A serving robot's tray rails are screwed to steel tubes hidden inside its moulded hands, and at each of four points, 2,400 a year, something must carry the rail clear of the hand. From the 12 mm wide head of an M6 threaded insert on the tube to the underside of the rail is 10 mm, and the M6 screw comes down through the rail; on its way the part passes a 16 mm hole in the hand, which must not bear on it hard, since the moulding varies in size. With a guest leaning on a tray, one point takes about 450 N in compression on top of the screw's own pull.

The screw's pull is the larger load, about 5 kN for an M6. The spacer has to pass it on without settling, or the tray works loose, so it is metal and not plastic.

It is a plain sleeve 10 mm long, 12 mm outside and 6.6 mm inside. The outside matches the insert's head, so the whole end is supported. It also leaves 2 mm all round in the hand's hole for a rubber grommet, which keeps the moulding from pressing on the rail's support.

The ring has 79 mm² of section. The screw and the leaning guest together give 5,450 / 79 = 69 MPa, about a quarter of what 6061-T6 yields at.

Turned and parted from bar, all four come out the same length, so the rails lie level. Tumbling removes the burrs that would cut the grommet.

CAD program (CadQuery, mm):

```python
"""Rail spacer."""

import cadquery as cq

CLEAR = {3: 3.4, 4: 4.5, 5: 5.5, 6: 6.6, 8: 8.5}
TRAY_Z = (928, 724)
TRAY_SPACER_T = 3
SIDE_T = 3
RAIL_T = 6
CORE = 20
CORE_Z = 895
RIVNUT_HEAD = (12, 1)
SPACER_D = 12

SIDE_TOP_Z, SIDE_BOTTOM_Z = (z - TRAY_SPACER_T for z in TRAY_Z)  # upper faces of the bracket flanges that lie between rails and trays, at the upper and the lower tray
RAIL_Z = [z - SIDE_T - RAIL_T for z in (SIDE_TOP_Z, SIDE_BOTTOM_Z)]
SPACER_Z = CORE_Z + CORE / 2 + RIVNUT_HEAD[1]
SPACER_L = RAIL_Z[0] - SPACER_Z
outside = SPACER_D
bore = CLEAR[6]

result = cq.Workplane("XY").circle(outside / 2).circle(bore / 2).extrude(SPACER_L)
```
